At the back of each drink lane, something must end the pusher's travel, close the track and hold it to the rear rail. Take the track's rear end, its centreline and the shelf as datum.

- The pusher's runners, 20.5 mm wide and 7.4 to 10.5 mm high, must travel 4.5 mm past the track's end and stop there, against up to 60 N from a hand. Between them hangs a spring coil 16.5 mm across and 12.7 mm wide, its axis 10.6 mm high and 9.4 mm ahead of the runners' rear ends. The pusher's housing overhangs from 13.2 mm up.
- A gear rack, 1.2 to 5.6 mm high and 7.2 to 10.4 mm off centre, must stay in the track.
- Roller channels: centres 20.5 mm each side, 17.6 mm wide, 1.2 to 10.8 mm high, with 5 mm floor holes 7 mm in. The roller cages in them end 11 mm in and must not slide out.
- Rail bead: 5 mm wide, 5.2 to 7 mm high, 11.5 mm behind the track. It tops a 2 mm rib on a flange 1.5 mm thick. A hand slides the lanes along it to set their width, and they must then stay put.

Make 250,000 a year.

The travel ends inside this part, so its centre is a notch. It is 21.5 mm wide, which gives the runners 0.5 mm a side, and 4.5 mm deep, and its back wall is the stop. The notch goes down to 6 mm: it cuts the cross bar to that height and is open below behind it. A narrower pocket, 14 mm wide, goes down to 3.5 mm for the underside of the coil.

Beside that pocket the cross bar still stands up to 6 mm, which closes the gutter behind the 5.6 mm high gear rack. The deck's top is at 12 mm, so the pusher's housing passes 1.2 mm above it.

Plugs in both roller channels carry the stop's force into the track, through studs that snap into the floor holes. A skirt and two spring fingers grip the rail's bead.

Those fingers stay bent by 0.3 mm for years and bend by 0.8 mm at each snap. That calls for a tough plastic: polycarbonate, moulded in a two-plate tool with 0.6° of draft.

The part in FreeCAD (millimetres):

```python
"""Rear cap."""

from math import radians, sqrt, tan

import FreeCAD as App
import Part
from FreeCAD import Vector

DRAFT = 0.6  # degrees, on moulded walls
SLOPE = tan(radians(DRAFT))
PLAY = 0.25  # a side, in running and plug fits
DEPTH = 380
RAIL_T = 1.5
RIB_IN = 11
RIB_H = 7
BEAD_W, BEAD_T = 5, 1.8
RIB_Y = DEPTH / 2 - RIB_IN
DECK_T, SKIRT_T = 1.6, 1.6
PINCH = 0.3  # the bead bends each finger so far; the friction keeps the width that is set
BARB, BARB_W, BARB_Z = 0.5, 2, 1.9  # its back slopes at 45 degrees, so that a hand pulls the clip off
MOUTH_W, MOUTH_H, LEAD_IN = 6.4, 3, 30  # skirt and fingers flare to find the bead
SLOT_Y, FLEX = 1.2, 1.2  # the deck's edge beside the fingers, and the room behind them
FINGER_Y, PAD_Y = BEAD_W / 2 + PLAY, BEAD_W / 2 - PINCH
TRACK_L = 335
TRACK_H = 12
WALL = 1.2
ROW_X = 20.5
ROW_W = 20
TRACK_W = 2 * ROW_X + ROW_W
CHANNEL_W = 2 * ROW_X - ROW_W
ROOM_W, ROOM_TOP = ROW_W - 2 * WALL, TRACK_H - WALL  # inside a roller channel
BED_W = 14
STUD_IN = 7
DECK_W, DECK_L, BAR_T = 44, 18, 2
UNDER_Z = TRACK_H - DECK_T
END_FINGER_T, END_ROOT_X, END_TIP_X, CHEEK_T = 1.8, 16, 0.6, 2
END_BARB_X = END_TIP_X + BARB_W / 2
PLUG_L, PLUG_T = 10.5, 1.6
PLUG_LEAD = 0.8  # chamfers that lead it into the sawn end
STUD_D, STUD_H = 4.4, 0.8
END_RIB_Y = TRACK_L / 2 - RIB_Y
NOTCH_L, NOTCH_T = 4.5, 1.5
NOTCH_Z, COIL_NOTCH_Z = 6, 3.5


def drafted(width, y0, y1, z0, z1, x=0):
    """A block that is full size at z0 and narrows by the draft toward z1."""
    height = abs(z1 - z0)
    inset = height * SLOPE
    half_x, half_y = width / 2, (y1 - y0) / 2
    # A wedge narrows along its own y axis, which is turned up or down here
    block = Part.makeWedge(
        -half_x, 0, -half_y, -half_y + inset, -half_x + inset,
        half_x, height, half_y, half_y - inset, half_x - inset,
    )
    turn = App.Rotation(Vector(1, 0, 0), 90 if z1 > z0 else -90)
    block.Placement = App.Placement(Vector(x, (y0 + y1) / 2, z0), turn)
    return block


def prism(points, reach):
    """An outline of (y, z) points, extruded from x = -reach to reach."""
    corners = [Vector(-reach, y, z) for y, z in points]
    return Part.Face(Part.makePolygon(corners + corners[:1])).extrude(Vector(2 * reach, 0, 0))


def bead_lean(top):
    """The draft from a deck down to the bead."""
    return (top - RIB_H + BEAD_T / 2) * SLOPE


def over_barbs(x, face, top):
    """The room above the barbs at -x and x, which blades of the mould fill. The bead bears on y = face."""
    left, right = (
        drafted(BARB_W, SLOT_Y, face + bead_lean(top), top, BARB_Z, side * x) for side in (-1, 1)
    )
    z = RIB_H - BEAD_T
    above = prism([(face - 3, z - 3), (face + 3, z + 3), (face + 3, top + 3), (face - 3, top + 3)], DECK_W)
    return [left.common(above), right.common(above)]


def pads(x, face, top):
    """Two ribs at -x and x that stand out from a wall to y = face."""
    return [
        drafted(BARB_W, face - bead_lean(top), FINGER_Y + PLAY, top, BARB_Z, side * x) for side in (-1, 1)
    ]


def mouth():
    """The flared way in for the bead, under a clip."""
    flare = tan(radians(LEAD_IN))
    low = MOUTH_W / 2 + (BARB_Z - RAIL_T) * flare
    high = MOUTH_W / 2 - MOUTH_H * flare
    return prism(
        [(-low, RAIL_T), (low, RAIL_T), (high, BARB_Z + MOUTH_H), (-high, BARB_Z + MOUTH_H)], DECK_W
    )


def saddle(width, outer, inner, top):
    """A deck from y = outer to inner over a rib on y = 0, with the skirt that stands on the rail."""
    deck = Part.makeBox(width, inner - outer, DECK_T, Vector(-width / 2, outer, top - DECK_T))
    return deck.fuse(
        drafted(width, -BEAD_W / 2 - SKIRT_T, -BEAD_W / 2 + bead_lean(top - DECK_T), top - DECK_T, RAIL_T)
    )


def slit(length, y0, y1, z, height):
    """A round-ended slit along x."""
    radius = (y1 - y0) / 2
    x, y = length / 2 - radius, (y0 + y1) / 2
    edges = [
        Part.LineSegment(Vector(-x, y0, z), Vector(x, y0, z)),
        Part.Arc(Vector(x, y0, z), Vector(x + radius, y, z), Vector(x, y1, z)),
        Part.LineSegment(Vector(x, y1, z), Vector(-x, y1, z)),
        Part.Arc(Vector(-x, y1, z), Vector(-x - radius, y, z), Vector(-x, y0, z)),
    ]
    return Part.Face(Part.Wire([edge.toShape() for edge in edges])).extrude(Vector(0, 0, height))


def hollow_outline(width, y0, y1, z, radius):
    """The outline of a plug's hollow at height z, with round corners at y1."""
    x = width / 2
    k = radius * (1 - sqrt(0.5))
    edges = [
        Part.LineSegment(Vector(-x, y0, z), Vector(x, y0, z)),
        Part.LineSegment(Vector(x, y0, z), Vector(x, y1 - radius, z)),
        Part.Arc(Vector(x, y1 - radius, z), Vector(x - k, y1 - k, z), Vector(x - radius, y1, z)),
        Part.LineSegment(Vector(x - radius, y1, z), Vector(-x + radius, y1, z)),
        Part.Arc(Vector(-x + radius, y1, z), Vector(-x + k, y1 - k, z), Vector(-x, y1 - radius, z)),
        Part.LineSegment(Vector(-x, y1 - radius, z), Vector(-x, y0, z)),
    ]
    return Part.Wire([edge.toShape() for edge in edges])


def plug():
    """Fills the end of a roller channel and shuts the cage in. It rides between floor and lips."""
    width = ROOM_W - 2 * PLAY
    top = ROOM_TOP - PLAY
    # A drafted square on its corner bevels the two far corners
    side = sqrt(2) * (width / 2 + PLUG_L - PLUG_LEAD)
    bevel = drafted(side, -side / 2, side / 2, WALL, top).rotated(Vector(0, 0, 0), Vector(0, 0, 1), 45)
    part = drafted(width, -BAR_T / 2, PLUG_L, WALL, top).common(bevel)
    lead = prism(
        [(PLUG_L - PLUG_LEAD - 1, top + 1), (PLUG_L + 1, top - PLUG_LEAD - 1), (PLUG_L + 1, top + 1)], width
    )
    floor = WALL + PLUG_T
    inset = (ROOM_TOP - floor) * SLOPE
    room_w, room_y = width - 2 * PLUG_T, PLUG_L - PLUG_T
    hollow = Part.makeLoft(
        [
            hollow_outline(room_w - 2 * inset, -BAR_T, room_y - inset, floor, PLUG_LEAD - inset),
            hollow_outline(room_w, -BAR_T, room_y, ROOM_TOP, PLUG_LEAD),
        ],
        True,
        True,
    )
    part = part.cut(lead).cut(hollow)
    # The stud's ramp springs the track's floor aside until it snaps into its hole
    stud = Part.makeCylinder(STUD_D / 2, STUD_H, Vector(0, STUD_IN, WALL - STUD_H))
    stud = stud.rotated(Vector(0, STUD_IN, 0), Vector(0, 0, 1), 90)
    ramp = prism(
        [
            (STUD_IN - STUD_D / 2, WALL - 2 * STUD_H),
            (STUD_IN + STUD_D, WALL - 2 * STUD_H),
            (STUD_IN + STUD_D, WALL + STUD_H),
        ],
        STUD_D,
    )
    return part.fuse(stud.cut(ramp))


def lane_end():
    """Cross bar, plugs and rail clip. The track's end lies on y = 0, the track toward +y."""
    lean, bar_y = (TRACK_H - WALL) * SLOPE, -BAR_T / 2 - END_RIB_Y
    back, reach = FINGER_Y + END_FINGER_T, END_ROOT_X + CHEEK_T / 2 - END_TIP_X
    clip = saddle(DECK_W, -DECK_L - END_RIB_Y, bar_y, TRACK_H)
    # The fingers reach from the inner cheeks to the middle, between two round-ended slits
    for y0, y1 in ((SLOT_Y, FINGER_Y), (back, back + FLEX)):
        clip = clip.cut(slit(2 * END_ROOT_X, y0, y1, UNDER_Z, DECK_T))
    gap_x = END_ROOT_X - FLEX
    clip = clip.cut(Part.makeBox(2 * gap_x, END_FINGER_T, DECK_T, Vector(-gap_x, FINGER_Y, UNDER_Z)))
    for side in (-1, 1):
        clip = clip.fuse(drafted(reach, FINGER_Y, back, TRACK_H, BARB_Z, side * (END_TIP_X + reach / 2)))
        # Two cheeks under the deck tie the skirt to the cross bar
        for x in (END_ROOT_X + CHEEK_T / 2, (DECK_W - CHEEK_T) / 2):
            clip = clip.fuse(drafted(CHEEK_T, FINGER_Y, bar_y, UNDER_Z, BARB_Z, side * x))
            clip = clip.fuse(
                drafted(CHEEK_T, -BEAD_W / 2 - SKIRT_T / 2, bar_y, UNDER_Z, RIB_H + 2 * PLAY, side * x)
            )
    for pad in pads(END_BARB_X, PAD_Y - BARB, TRACK_H):
        clip = clip.fuse(pad)
    for room in over_barbs(END_BARB_X, PAD_Y, TRACK_H):
        clip = clip.cut(room)
    clip = clip.cut(mouth()).removeSplitter()
    end = prism([(-BAR_T, WALL), (0, WALL), (-lean, TRACK_H), (-BAR_T - lean, TRACK_H)], TRACK_W / 2)
    end = end.fuse(clip.translated(Vector(0, END_RIB_Y, 0)))
    for x in (-ROW_X, ROW_X):
        end = end.fuse(plug().translated(Vector(x, 0, 0)))
    return end


def notch():
    """Room for the runners and the coil at the end of the stroke."""
    return drafted(CHANNEL_W + 2 * PLAY, -NOTCH_L, BAR_T, TRACK_H, NOTCH_Z).fuse(
        drafted(BED_W, -NOTCH_L + NOTCH_T, BAR_T, TRACK_H, COIL_NOTCH_Z)
    )


cap = (
    lane_end()
    .fuse(drafted(CHANNEL_W + 2 * (PLAY + NOTCH_T), -NOTCH_L - NOTCH_T, -BAR_T / 2, UNDER_Z, NOTCH_Z))
    .cut(notch())
    .removeSplitter()
)

result = cap
Part.show(result)
```
